The parachute of an unmanned aircraft leaves through an opening in the top of its fuselage. Design the frame inside that opening, for its lid to lie on.

Datum: the opening's front lip, at the top centre.
- Seen from the side, the opening's edge has its corners at 14 mm aft and 18.5 down (radius 24), 108 aft and 6.5 up (radius 200), and 196 aft and 24.5 up (radius 10), then up over the top.
- Fuselage skin: two formed plastic halves, 1.9 mm thick. The lid is equally thick and must lie flush.
- The lid has two hooks, arcs of 12.4 mm inner radius about a crosswise axis through the lip, 14 to 28 mm each side of the centre. They must bear when shut and roll off as the lid swings up.
- A spring pushes the lid up with 41 N, 106 mm aft; a latch holds it about 190 mm aft.
- A soft pack 112 mm square must pass.
- 40 a year.

Shape rules here: a ring that follows a doubly curved skin and carries hook seats. Sintered PA12 gives that without a tool, which 40 a year would hardly repay.

Seen from the side, the ring reaches 9 mm under the skin for the bond and 6 mm into the opening for the lid, and the pack still passes. It is about 2.1 mm thick and starts just under the 1.9 mm skin, so a lid that lies on it comes flush.

At the front are two knuckles of 12 mm radius, each 14 mm wide. The hooks' inner radius is 0.4 mm larger, so nothing binds as the lid turns. On knuckles centred on the lip's axis, the spring takes up this play in the shut lid: the hooks end 50° below the axis, so the lid's front stands 0.4 / sin 50° = 0.5 mm proud. The knuckles are therefore centred 0.5 mm below the axis; the hooks' ends then bear with the lid flush, and still come free as it turns. The front carries 41 × 84 / 190 = 18 N, and this load presses the ring against the skin instead of peeling it off.

Three ears on each side have 1.7 mm pilot holes for small screws through the skin.

The part in build123d (millimetres):

```python
"""Parachute ledge, in the aircraft's coordinates: x to the left, y aft, z up. The opening's front lip is at x = 0, y = 322, z = 321.5."""

import math
from functools import cache
from types import SimpleNamespace as Sizes
from build123d import *

GLUE = 0.1
PRINT_FIT = 0.3  # a sintered hole is that much wider than what goes into it
CUT, KEEP = Mode.SUBTRACT, Mode.INTERSECT
X = Vector(1, 0, 0)
Y = Vector(0, 1, 0)
Z = Vector(0, 0, 1)
PILOT = {2.2: 1.7, 2.9: 2.3}  # pilot holes of tapping screws
POD = [
    (76, 43, 72, 158, 115, 2, 2, 0, 0),
    (130, 57, 54, 208, 123, 2.2, 2.2, 0.01, 0),
    (200, 71, 38, 261, 142, 2.5, 2.6, 0.03, 0),
    (292, 82, 28, 311, 168, 3.2, 3, 0.06, 18),
    (400, 87, 22, 350, 180, 3.9, 3.2, 0.06, 21),
    (520, 88, 14, 367, 188, 4.3, 3.4, 0.06, 20),
    (620, 88, 8, 365, 188, 4.3, 3.4, 0.06, 16),
    (740, 88, 2, 360, 184, 4.2, 3.4, 0.06, 8),
    (850, 84, 0, 353, 182, 3.7, 3.2, 0.06, 0),
    (965, 68, 44, 340, 215, 3, 2.6, 0.06, 0),
    (1010, 51, 140, 329, 258, 2.3, 2.2, 0.02, 0),
    (1048, 36, 230, 320, 280, 2, 2, 0, 0),
    (1066, 30, 255, 315, 285, 2, 2, 0, 0),
    (1079, 30, 255, 315, 285, 2, 2, 0, 0),
]
WALL = 1.9
LINER = 4.2
NOSE_Y = POD[0][0]
COWL_Y = 292
POD_END = POD[-1][0]
TROUGH_HALF = 42
SWELL = Sizes(rows=[(NOSE_Y, 0), (215, 0), (262, 12), (COWL_Y, 12), (400, 8), (520, 3), (620, 0), (POD_END, 0)], under=38, up=40, down=90)
HATCH_LEDGE = 6
HATCH_LAP = 9
HATCHES = {
    "parachute": Sizes(corners=[(292, 360, 0), (336, 303, 24), (430, 328, 200), (518, 346, 10), (514, 400, 0)], catches=[], tongues=[], fast=None),
    "avionics": Sizes(corners=[(855, 400, 0), (855, 304, 10), (935, 302, 10), (935, 400, 0)], catches=[(862, -24), (862, 24)], tongues=[(926, 0)], fast="magnet"),
    "cushion": Sizes(corners=[(580, -30, 0), (778, -30, 0), (778, 42, 18), (580, 46, 18)], catches=[(589, 160), (589, 200), (769, 160), (769, 200)], tongues=[], fast="magnet"),  # under the centre of gravity
    "camera": Sizes(corners=[(805, -30, 0), (936, -30, 0), (936, 72, 20), (805, 66, 20)], catches=[(814, 155), (814, 205), (926, 155), (926, 205)], tongues=[], fast="screw"),
}
CATCH_DEPTH = 4.2
LEDGE_SCREWS = [(y, side * angle) for side in (1, -1) for y, angle in ((391, 48), (434, 48), (531, 42))]  # round the parachute's hatch
FIREWALL = 6
FIREWALL_Y = 300
LID = Sizes(lip=(322, 321.5), knuckle=12, hook=3, reach=50, xs=(14, 28), keel=(3, 8), keel_end=501, notch=(20, 33))
EXHAUST_FROM = Vector(-82, 288, 209)
EXHAUST_TO = Vector(-108, 600, 176)


def frame(origin, z=Z, x=None):
    return Location(Plane(origin=origin, z_dir=z) if x is None else Plane(origin=origin, x_dir=x, z_dir=z))


def point(place, x=0, y=0, z=0):
    return (place * Pos(x, y, z)).position


def way(place, axis):
    return point(place, *axis) - place.position


def round_(place, d, z0, z1, mode=Mode.ADD):
    """A boss, or with CUT a hole, along the z of that place."""
    with Locations(place * Pos(0, 0, (z0 + z1) / 2)):
        Cylinder(d / 2, abs(z1 - z0), mode=mode)


def block(place, xs, ys, zs, mode=Mode.ADD):
    with Locations(place * Pos(sum(xs) / 2, sum(ys) / 2, sum(zs) / 2)):
        Box(abs(xs[1] - xs[0]), abs(ys[1] - ys[0]), abs(zs[1] - zs[0]), mode=mode)


def prism(place, sketch, z0, z1, mode=Mode.ADD):
    extrude(place * Pos(0, 0, z0) * sketch, amount=z1 - z0, dir=way(place, Z), mode=mode)


def outline(corners, grow=0):
    """A sketch through corners (u, v) or (u, v, radius), grown all round."""
    with BuildSketch() as sketch:
        Polygon(*[c[:2] for c in corners], align=None)
        for u, v, *radius in corners:
            if radius and radius[0]:
                fillet(sketch.vertices().sort_by_distance((u, v, 0))[0], radius[0])
        if grow:
            offset(amount=grow, kind=Kind.INTERSECTION)
    return sketch.sketch


def rounded(size, corner, grow=0):
    with BuildSketch() as sketch:
        RectangleRounded(size[0] + 2 * grow, size[1] + 2 * grow, corner + grow)
    return sketch.sketch


def spline(points):
    return Edge.make_spline(points, parameters=list(range(len(points))))


def steps(a, b, step):
    count = max(math.ceil(abs(b - a) / step), 1)
    return [a + (b - a) * k / count for k in range(count + 1)]


def smooth(rows, at):
    """The row at that place, on curves that pass through the given rows and never overshoot them."""
    k = min(max(sum(row[0] <= at for row in rows) - 1, 0), len(rows) - 2)
    rates = lambda i: [(b - a) / (rows[i + 1][0] - rows[i][0]) for a, b in zip(rows[i][1:], rows[i + 1][1:])]
    slopes = lambda i: [2 * p * q / (p + q) if p * q > 0 else 0 for p, q in zip(rates(max(i - 1, 0)), rates(min(i, len(rows) - 2)))]
    h = rows[k + 1][0] - rows[k][0]
    t = (at - rows[k][0]) / h
    return [(1 + 2 * t) * (1 - t) ** 2 * a + t * (1 - t) ** 2 * h * p + t * t * (3 - 2 * t) * b + t * t * (t - 1) * h * q for a, b, p, q in zip(rows[k][1:], rows[k + 1][1:], slopes(k), slopes(k + 1))]


SIDE_VIEW = Location(Plane.YZ)  # sketch in y and z, extrude along x
pod_row = cache(lambda y: smooth(POD, y))
swell = cache(lambda y: smooth(SWELL.rows, y)[0])


def hump(off):
    """1 in the middle, and nothing from -1 and 1 outward."""
    return max(1 - off * off, 0) ** 3


def exhaust_at(y):
    return EXHAUST_FROM + (EXHAUST_TO - EXHAUST_FROM) * ((y - EXHAUST_FROM.Y) / (EXHAUST_TO.Y - EXHAUST_FROM.Y))


def pod_point(y, angle):
    """The skin at y, so many degrees from the top toward the left side."""
    half, belly, top, mid, full_top, full_belly, draft, trough = pod_row(y)
    c, s = math.cos(math.radians(angle)), math.sin(math.radians(angle))
    power, high = (full_top, top - mid) if c > 0 else (full_belly, mid - belly)
    r = (abs(c) ** power + abs(s) ** power) ** (-1 / power)
    x = half * r * s
    z = mid + (high - draft * abs(x)) * r * c
    if x < 0:
        off = z - exhaust_at(y).Z
        x += trough * hump(off / TROUGH_HALF) - swell(y) * hump((off + SWELL.under) / (SWELL.up if off > -SWELL.under else SWELL.down))
    return Vector(x, y, z)


def pod_normal(y, angle):
    return (pod_point(y, angle + 0.01) - pod_point(y, angle - 0.01)).cross(pod_point(y + 0.1, angle) - pod_point(y - 0.1, angle)).normalized()


def pod_under(y, angle, depth):
    """The point of the same section that lies that deep under the skin."""
    n = pod_normal(y, angle)
    return pod_point(y, angle) - Vector(n.X, 0, n.Z) * (depth / (1 - n.Y**2))


def on_pod(y, angle, depth=0):
    """A place on the skin: z outward, y aft."""
    n = pod_normal(y, angle)
    return frame(pod_point(y, angle) - n * depth, n, Y.cross(n))


def pod_curve(y, side, depth=0, seam=0):
    """Half a section, from the top seam to the belly seam."""
    points = [pod_under(y, side * angle, depth) for angle in steps(0, 180, 4.5)]
    return [Vector(side * seam, y, p.Z) if k in (0, len(points) - 1) else p for k, p in enumerate(points)]


def pod_wire(y, depth):
    return Wire([spline(pod_curve(y, 1, depth)), spline(pod_curve(y, -1, depth)[::-1])])


@cache
def pod_body(y0, y1, depth=0):
    return Solid.make_loft([pod_wire(y, depth) for y in steps(y0, y1, 16)])


def along_x(p):
    return frame((0, p.Y, p.Z), X, Y)


def hatch_ends(hatch):
    ys = [corner[0] for corner in hatch.corners]
    return max(min(ys) - HATCH_LAP - 3, FIREWALL_Y + FIREWALL + 1), max(ys) + HATCH_LAP + 3


def ledge(name):
    """The frame under an opening, which its cover lies on."""
    hatch = HATCHES[name]
    y0, y1 = hatch_ends(hatch)
    with BuildPart() as part:
        add(pod_body(y0, y1, WALL + 1.5 * GLUE))
        add(pod_body(y0 - 2, y1 + 2, LINER), mode=CUT)
        prism(SIDE_VIEW, outline(hatch.corners, HATCH_LAP), -100, 100, KEEP)
        prism(SIDE_VIEW, outline(hatch.corners, -HATCH_LEDGE), -100, 100, CUT)
        for place in (on_pod(*c) for c in hatch.catches):
            round_(place, 17, -CATCH_DEPTH - (4.5 if hatch.fast == "magnet" else 8), -3)
            round_(place, 13, -CATCH_DEPTH, 0, CUT)
            round_(place, *((8 + PRINT_FIT, -CATCH_DEPTH - 3 - GLUE) if hatch.fast == "magnet" else (PILOT[2.9], -15)), 0, CUT)
    return part.part


LIP_AXIS = along_x(Vector(0, *LID.lip))
KNUCKLE_AXIS = LIP_AXIS * Pos(0, -0.5)  # lower by the rise that the hooks' play would allow, so they bear with the lid flush

with BuildPart() as knuckles:
    for side in (-1, 1):
        round_(KNUCKLE_AXIS, 2 * LID.knuckle, side * LID.xs[0], side * LID.xs[1])
    block(LIP_AXIS, (-3, 20), (-20, 20), (-50, 50), KEEP)
    add(pod_body(FIREWALL_Y, LID.lip[0] + 30, WALL + 3 * GLUE), mode=KEEP)
with BuildPart() as part:
    add(ledge("parachute"))
    add(knuckles.part)
    for place in (on_pod(*screw) for screw in LEDGE_SCREWS):
        prism(place * Pos(0, -5), rounded((12, 22), 5), -LINER - 0.5, -WALL - 0.7)  # an ear for each screw
        round_(place, 6, -8, -WALL - 2 * GLUE)
        round_(place, PILOT[2.2], -8, 0, CUT)

result = part.part
```
